The hopper of a hand-held grater holds food against the drum and hinges open for washing. Datum: drum axis at mid-length, x forward, z up, mouth downward; mm.

- Drum: Ø40 journals at y ±20.5 to ±26; close their lower side with 0.3 play. Teeth sweep Ø41.6. Flanges start at y ±26.15 and float 0.4.
- Hinge: fixed Ø4.5 wire at x 28.2, z 1.4, straight over y ±19.
- Closed stop: undersides of two frame wires at x −25.1, z −0.1, y ±20.6.
- Press plate: 46.5 wide, 31 long, tilts 10.5° over a 30 stroke. Its arm, 13.5 wide, enters from the rear and must stop at x −19.4, z −26, with about 100 N.
- Catch: two Ø2 rivets through the rear at x −18.7, z −22.1, y ±3.
- Keeper: fixed 0.8 sheet between the stops, onto whose rear the catch snaps. Its front face runs from x −27.5, z 3.6, 21 wide, down to x −22.2, z −7.7, 9 wide.
- Food: 35 × 25 × 20. Daily dishwasher. 200,000 a year.

A four-sided chute with many interfaces suits folded sheet: 0.8 mm 304, pierced and blanked flat, folded on a mandrel and seam welded at the rear.

The inside is 48.4 mm wide, which leaves the plate 0.95 mm a side. Front and rear walls lean 10° outward toward the mouth, since the plate tilts as it travels. The mouth lies 52 mm below the drum axis, for the 30 mm stroke.

Arches of 20.3 mm radius in the side walls close the bearings. The rear wall has a 14.5 mm slot, open at the mouth with a rounded lead-in. Its closed end stops the arm. Above it the wall runs on as an apron with two horns, which land on the frame wires, so the stop load does not push the arches onto the drum. The notch between the horns clears the keeper.

A 39 mm tab on the front wall, freed by a relief at each side, curls 290° round the hinge wire with 0.1 mm radial play.

The model, in FreeCAD:

```python
"""Hopper."""

import FreeCAD as App
import Part
from FreeCAD import Vector
from math import acos, atan2, cos, degrees, radians, sin

DRUM_R = 20
SEAM_GAP = 0.1
DRUM_PLAY = 0.3
WIRE_D = 4.5
HINGE_X = 28
HINGE_Z = -3.5
LEG_Z = 6.5
HOPPER_T, HOPPER_W, MOUTH_L, DEPTH, TAPER, FOLD_R = 0.8, 50, 48, 52, 10, 0.8
WALL_FROM, SLOT_FROM, SLOT_W, SLOT_R = 17, 29, 14.5, 3
TAB_W, KNUCKLE_R, CURL = 39, 2.35, 290
TAB_FROM, TAB_BEND_R, RELIEF_W, RELIEF_TO = 19, 2, 1, 21
REAR_FROM, APRON_FROM, APRON_W, STOP_X = 19.5, 18, 45, -24.7  # the rear wall runs on as an apron, whose horns stop on the frame and keep the arches off the drum
HORN_W, HORN_ROOT_W, HORN_L, HORN_R = 5.5, 12, 11, 2
RIVET_HOLE = 2.1
RIVET_AT = 25
RIVET_PITCH = 6
HANDLE_TILT = 10


def polar(radius, angle):
    return Vector(radius * cos(radians(angle)), 0, radius * sin(radians(angle)))


def turned(x, z, angle):
    """A side view point, turned about the origin."""
    return polar(x, angle) + polar(z, angle + 90)


def touch_angle(point, radius, side):
    """Where a line from the point touches a circle about the origin."""
    return degrees(atan2(point.z, point.x) + side * acos(radius / point.Length))


def side_plane(point, angle):
    """A plane square to the side view, its x axis at the angle and its y axis along Y."""
    return App.Placement(point, App.Rotation(Vector(0, 1, 0), -angle))


def side_prism(corners, width):
    """A side view outline, extruded across the middle plane."""
    points = [p + Vector(0, -width / 2, 0) for p in corners]
    return Part.Face(Part.makePolygon(points + points[:1])).extrude(Vector(0, width, 0))


def punch(edges, plane):
    """An outline on the plane, extruded by the sheet's thickness to both sides."""
    cutter = Part.Face(Part.Wire(edges)).extrude(Vector(0, 0, 2 * HOPPER_T))
    cutter.Placement = plane * App.Placement(Vector(0, 0, -HOPPER_T), App.Rotation())
    return cutter


def line(a, b):
    return Part.LineSegment(Vector(*a), Vector(*b)).toShape()


def arc(a, b, c):
    return Part.Arc(Vector(*a), Vector(*b), Vector(*c)).toShape()


def nearest_edge(shape, point):
    return min(shape.Edges, key=lambda e: e.CenterOfMass.distanceToPoint(point))


def strip(start, knee, end, width):
    """A strip of sheet with one bend, lying to the left of its side view's corners."""
    a, b = [Vector(0, -1, 0).cross((q - p).normalize()) for p, q in ((start, knee), (knee, end))]
    other_knee = knee + (a + b) * (HOPPER_T / (1 + a.dot(b)))
    inside, outside = (other_knee, knee) if a.cross(b).y < 0 else (knee, other_knee)
    sheet = side_prism([start, knee, end, end + b * HOPPER_T, other_knee, start + a * HOPPER_T], width)
    sheet = sheet.makeFillet(TAB_BEND_R, [nearest_edge(sheet, inside)])
    return sheet.makeFillet(TAB_BEND_R + HOPPER_T, [nearest_edge(sheet, outside)])


WALL = MOUTH_L / 2 * cos(radians(TAPER)) - DEPTH * sin(radians(TAPER))
WALL_TO = MOUTH_L / 2 * sin(radians(TAPER)) + DEPTH * cos(radians(TAPER))
FRONT_WALL = side_plane(turned(WALL, 0, TAPER), TAPER - 90)
REAR_WALL = side_plane(turned(-WALL, 0, -TAPER), -TAPER - 90)
HINGE = turned(HINGE_X, HINGE_Z, HANDLE_TILT)
TAB_KNEE = turned(WALL, -TAB_FROM, TAPER)
TAB_TOUCH = touch_angle(TAB_KNEE - HINGE, KNUCKLE_R + HOPPER_T, 1)
APRON_KNEE = turned(HOPPER_T - WALL, -APRON_FROM, -TAPER)
STOP = turned(STOP_X, LEG_Z - WIRE_D / 2, HANDLE_TILT)
APRON_SLOPE = degrees(atan2(STOP.z - APRON_KNEE.z, STOP.x - APRON_KNEE.x))


def rear_openings():
    """The lever's slot with its rounded lead-in, and the rivet holes."""
    side = SLOT_W / 2
    inner, outer = side - HOPPER_T, side + SLOT_R
    bulge = 1 - cos(radians(45))
    corner_x, corner_y = SLOT_FROM + HOPPER_T * bulge, side - HOPPER_T * bulge
    lead_x, lead_y = WALL_TO - SLOT_R * bulge, side + SLOT_R * bulge
    straight_from, straight_to = SLOT_FROM + HOPPER_T, WALL_TO - SLOT_R
    end = WALL_TO + SLOT_R
    slot = punch([
        line((SLOT_FROM, inner), (SLOT_FROM, -inner)),
        arc((SLOT_FROM, -inner), (corner_x, -corner_y), (straight_from, -side)),
        line((straight_from, -side), (straight_to, -side)),
        arc((straight_to, -side), (lead_x, -lead_y), (WALL_TO, -outer)),
        line((WALL_TO, -outer), (end, -outer)),
        line((end, -outer), (end, outer)),
        line((end, outer), (WALL_TO, outer)),
        arc((WALL_TO, outer), (lead_x, lead_y), (straight_to, side)),
        line((straight_to, side), (straight_from, side)),
        arc((straight_from, side), (corner_x, corner_y), (SLOT_FROM, inner)),
    ], REAR_WALL)
    rivets = [
        punch([Part.Circle(Vector(RIVET_AT, y, 0), Vector(0, 0, 1), RIVET_HOLE / 2).toShape()], REAR_WALL)
        for y in (-RIVET_PITCH / 2, RIVET_PITCH / 2)
    ]
    return slot.multiFuse(rivets)


def front_openings():
    """Room for the hinge tab, with a relief on each side."""
    inner, middle, outer = TAB_W / 2, (TAB_W + RELIEF_W) / 2, TAB_W / 2 + RELIEF_W
    tip = RELIEF_TO + RELIEF_W / 2
    return punch([
        line((0, -outer), (RELIEF_TO, -outer)),
        arc((RELIEF_TO, -outer), (tip, -middle), (RELIEF_TO, -inner)),
        line((RELIEF_TO, -inner), (RELIEF_TO, inner)),
        arc((RELIEF_TO, inner), (tip, middle), (RELIEF_TO, outer)),
        line((RELIEF_TO, outer), (0, outer)),
        line((0, outer), (0, -outer)),
    ], FRONT_WALL)


def apron_notch():
    """The room between the apron's horns, from their tips down."""
    tip, root = APRON_W / 2 - HORN_W, APRON_W / 2 - HORN_ROOT_W
    plane = side_plane(STOP, APRON_SLOPE)
    notch = punch([
        line((-HORN_L, -root), (0, -tip)),
        line((0, -tip), (0, tip)),
        line((0, tip), (-HORN_L, root)),
        line((-HORN_L, root), (-HORN_L, -root)),
    ], plane)
    corners = [nearest_edge(notch, plane.multVec(Vector(-HORN_L, y, 0))) for y in (-root, root)]
    return notch.makeFillet(HORN_R, corners)


slant = cos(radians(TAPER))


def chute(inset):
    """The tapered body with its folds, so far inside the outer faces."""
    front, rear = turned(WALL - inset, -WALL_FROM, TAPER), turned(inset - WALL, -REAR_FROM, -TAPER)
    mouth = MOUTH_L / 2 - inset / slant
    width = HOPPER_W - 2 * inset
    body = side_prism([
        Vector(mouth, 0, -DEPTH),
        front,
        Vector(0, 0, -WALL_FROM / slant),
        Vector(0, 0, -REAR_FROM / slant),
        rear,
        Vector(-mouth, 0, -DEPTH),
    ], width)
    folds = [
        e for e in body.Edges
        if abs(e.tangentAt(e.FirstParameter).z) > 0.9 and abs(e.CenterOfMass.x) > 1
    ]
    return body.makeFillet(FOLD_R + HOPPER_T - inset, folds)


apron = strip(turned(HOPPER_T - WALL, -REAR_FROM, -TAPER), APRON_KNEE, STOP, APRON_W)
seam = Part.makeBox(MOUTH_L, SEAM_GAP, 2 * DEPTH, Vector(-MOUTH_L, -SEAM_GAP / 2, -DEPTH))
arches = Part.makeCylinder(DRUM_R + DRUM_PLAY, HOPPER_W, Vector(0, -HOPPER_W / 2, 0), Vector(0, 1, 0))

root, touch = turned(WALL, -RELIEF_TO, TAPER), HINGE + polar(KNUCKLE_R + HOPPER_T, TAB_TOUCH)
tab = strip(root, TAB_KNEE, touch, TAB_W)
half_width = Vector(0, TAB_W / 2, 0)
inner = HINGE + polar(KNUCKLE_R, TAB_TOUCH)
knuckle = Part.Face(Part.makePolygon([
    inner - half_width,
    touch - half_width,
    touch + half_width,
    inner + half_width,
    inner - half_width,
])).revolve(HINGE, Vector(0, -1, 0), CURL)

hopper = (
    chute(0)
    .cut(chute(HOPPER_T))
    .fuse(apron)
    .removeSplitter()
    .cut(seam)
    .cut(arches)
    .cut(rear_openings())
    .cut(front_openings())
    .cut(apron_notch())
    .fuse(tab)
    .fuse(knuckle)
    .removeSplitter()
)

result = hopper
Part.show(result)
```
